Two openings in the sides of a robot's cast pedestal let a fitter reach the cables. Close them, please: 400 covers a year, two to a machine.

Each opening is 260 mm wide and 180 mm high, with corners rounded to at least 25 mm. Round it lies a flat upright land, left as cast, at least 312 x 232 mm, on the same centre; threads go wherever you want them. No load beyond a knock from a boot or broom. Brick dust and splashed water outside, cables inside; the robot is rated IP54. It comes off only for cable work, with a hand key.

A flat plate does the job. At 304 x 224 mm it overlaps the opening by 22 mm all round and stays at least 4 mm inside the land's edge.

It is 3 mm mild steel, laser-cut and painted. There is nothing to bend. Four holes of 6.6 mm for M6 screws stand at 282 x 200 mm, near the corners. The opening's own corners are rounded there, which leaves the threads the most iron. Four screws keep cable work quick.

The corners have a 16 mm radius, and the outline a 0.5 mm chamfer on both sides. That spares the fitter's hands and helps the paint hold on the edge.

Metal to metal, the plate would keep out falling dust, but an as-cast face can leave gaps of some tenths of a millimetre, and splashed water creeps through those: a bare plate misses IP54. So each cover has a gasket on its back: an unbroken ring, 10 mm wide, cut from soft self-adhesive closed-cell EPDM foam 3 mm thick. It is 288 x 208 mm outside, with 39 mm corners. That keeps it 4 mm clear of the opening and takes it inside the screws, almost 8 mm from their holes.

The screws are drawn up until the foam is squeezed to about half, which leaves the plate 1.5 mm off the land. As much squeeze takes up the gaps and the plate's slight bow between the screws, so splashes stay out, as IP54 asks. Soft foam doesn't load a screw enough to keep it from working loose, so the screws go in with medium thread locker, which still gives way to a hand key. The ring stays on the plate, so the key alone still takes the cover off; a torn ring is renewed.

The part in build123d (millimetres):

```python
"""Hand hole cover, drawn lying flat: x runs across the opening, y up it, and the face at z = 0 carries the foam gasket that goes against the land."""

import math
from collections import namedtuple
from build123d import *

LEAD_IN = 1
EDGE_BREAK = 0.5
PITCH = {3: 0.5, 4: 0.7, 5: 0.8, 6: 1, 8: 1.25, 10: 1.5, 12: 1.75, 16: 2, 20: 2.5, 24: 3}
CLEAR = {3: 3.4, 4: 4.5, 5: 5.5, 6: 6.6, 8: 9, 10: 11, 12: 13.5, 16: 17.5, 20: 24}
ADD = Mode.ADD
CUT = Mode.SUBTRACT
O = (0, 0)


def polar(r, angle, at=O):
    return at[0] + r * math.cos(math.radians(angle)), at[1] + r * math.sin(math.radians(angle))


def grid_of(wide, high, at=O):
    return [(at[0] + i * wide / 2, at[1] + j * high / 2) for i in (-1, 1) for j in (-1, 1)]


def bearing_to(a, b):
    return math.degrees(math.atan2(b[1] - a[1], b[0] - a[0]))


def oblong(x0, x1, y0, y1, r=0):
    return [(x0, y0, r), (x1, y0, r), (x1, y1, r), (x0, y1, r)]


Round = namedtuple("Round", "x y r")  # an outline wraps it; hollow where r is negative


def heading(a, b):
    """The direction of the straight that runs from one Round to the next."""
    return bearing_to(a, b) - math.degrees(math.asin(round((b.r - a.r) / math.dist(a[:2], b[:2]), 12)))


def outline(corners, inset=0):
    """A face, anticlockwise through corners (x, y, fillet) and Rounds, drawn in by inset."""
    pegs = [c if isinstance(c, Round) else Round(c[0], c[1], 0) for c in corners]
    ways = [heading(a, b) for a, b in zip(pegs, pegs[1:] + pegs[:1])]
    arcs = []
    for k, corner in enumerate(corners):
        come, r = ways[k - 1], corner[2]
        if isinstance(corner, Round):
            turn, centre = (ways[k] - come) % 360 - 360 * (r < 0), corner[:2]
        else:
            turn = (ways[k] - come + 180) % 360 - 180
            r = math.copysign(r, turn)
            centre = polar(r / math.cos(math.radians(turn / 2)), come + turn / 2 + 90, corner)
        arcs.append([polar(r - inset, come - 90 + turn * part, centre) for part in (0, 0.5, 1)])
    edges = []
    for arc, following in zip(arcs, arcs[1:] + arcs[:1]):
        if math.dist(arc[0], arc[1]) > 1e-6:
            edges.append(Edge.make_three_point_arc(*arc))
        if math.dist(arc[2], following[0]) > 1e-6:
            edges.append(Edge.make_line(arc[2], following[0]))
    return Face(Wire(edges))


def prism(corners, z0, z1, mode=ADD, plane=Plane.XY, inset=0, edge=0):
    """An outline extruded from z0 to z1, with a radius on the edges of both ends."""
    with BuildPart(mode=Mode.PRIVATE) as piece:
        extrude(Pos(0, 0, z0) * outline(corners, inset), z1 - z0, dir=(0, 0, 1))
        if edge:
            ends = piece.edges().group_by(Axis.Z)
            fillet(ends[0] + ends[-1], edge)
    add(plane * piece.part, mode=mode)


def spun(profile):
    """A solid of revolution about z through (diameter, z)."""
    return Solid.revolve(Face(Wire.make_polygon([(d / 2, 0, z) for d, z in profile])), 360, Axis.Z)


def turned(profile, points=(O,), mode=ADD, plane=Plane.XY):
    add([plane * Pos(*p) * spun(profile) for p in points], mode=mode)


def drum(d, z0, z1, points=(O,), mode=ADD, plane=Plane.XY, bore=0):
    turned([(bore, z0), (d, z0), (d, z1), (bore, z1)], points, mode, plane)


def drill_depth(cut):
    return cut.depth + (3 * PITCH[cut.d] if cut.kind == "tap" else 0.5 * (cut.kind == "ream"))


def machine(cuts):
    chips = []
    for cut in cuts:
        d, deep, inner = cut.d, cut.depth, cut.inner
        if cut.kind == "brim":
            top, foot, beyond = (Pos(0, 0, cut.level - down) * outline(cut.points, inner + inset) for down, inset in ((0, deep), (2 * deep, -deep), (2 * deep, -2 * deep)))
            chips.append(Solid.extrude(beyond, (0, 0, 2 * deep)) - Solid.make_loft([foot.outer_wire(), top.outer_wire()], True))
            continue
        if cut.kind in ("tap", "ream"):
            section = [(0, 0), (d, 0), (d, deep), (inner, deep), (inner, drill_depth(cut)), (0, drill_depth(cut) + 0.3 * inner)]
        elif cut.kind == "drill":
            section = [(0, 0), (d, 0), (d, deep), (0, deep + 0.3 * d)]
        elif cut.kind == "seat":
            section = [(0, 0), (d + 2 * LEAD_IN, 0), (d, LEAD_IN), (d, deep), (0, deep)]
        elif cut.kind == "rim":
            section = [(d - 2 * deep, 0), (d + 2 * deep, 0), (d + 2 * deep, 2 * deep)]
        elif cut.kind == "lip":
            section = [(d - 2 * deep, 0), (d + 2 * deep, 0), (d - 2 * deep, 2 * deep)]
        else:
            inner *= cut.kind != "pocket"
            section = [(inner, 0), (d, 0), (d, deep), (inner, deep)]
        chips += [mouth * spun([(across, -down) for across, down in section]) for mouth in mouths(cut)]
    if chips:
        add(chips, mode=CUT)


def mouths(cut):
    """The place of each hole, with z pointing out of it."""
    return [cut.plane.location * Pos(x, y, cut.level) * Rot(90 - 90 * cut.side, 0, 0) for x, y in cut.points]


COVER = (304, 224, 3)
COVER_SCREWS = (282, 200)
Flat = namedtuple("Flat", "corners thick windows holes cuts edge", defaults=((), (), (), 0))
HAND_HOLE_COVER = Flat(oblong(-COVER[0] / 2, COVER[0] / 2, -COVER[1] / 2, COVER[1] / 2, 16), COVER[2], holes=[(CLEAR[6], grid_of(*COVER_SCREWS))], edge=EDGE_BREAK)
flat = HAND_HOLE_COVER

with BuildPart() as p:
    prism(flat.corners, 0, flat.thick)
    if flat.edge:
        ends = p.edges().group_by(Axis.Z)
        chamfer(ends[0] + ends[-1], flat.edge)
    for window in flat.windows:
        prism(window, 0, flat.thick, CUT)
    for d, points in flat.holes:
        drum(d, 0, flat.thick, points, CUT)
    machine(flat.cuts)

result = p.part
```
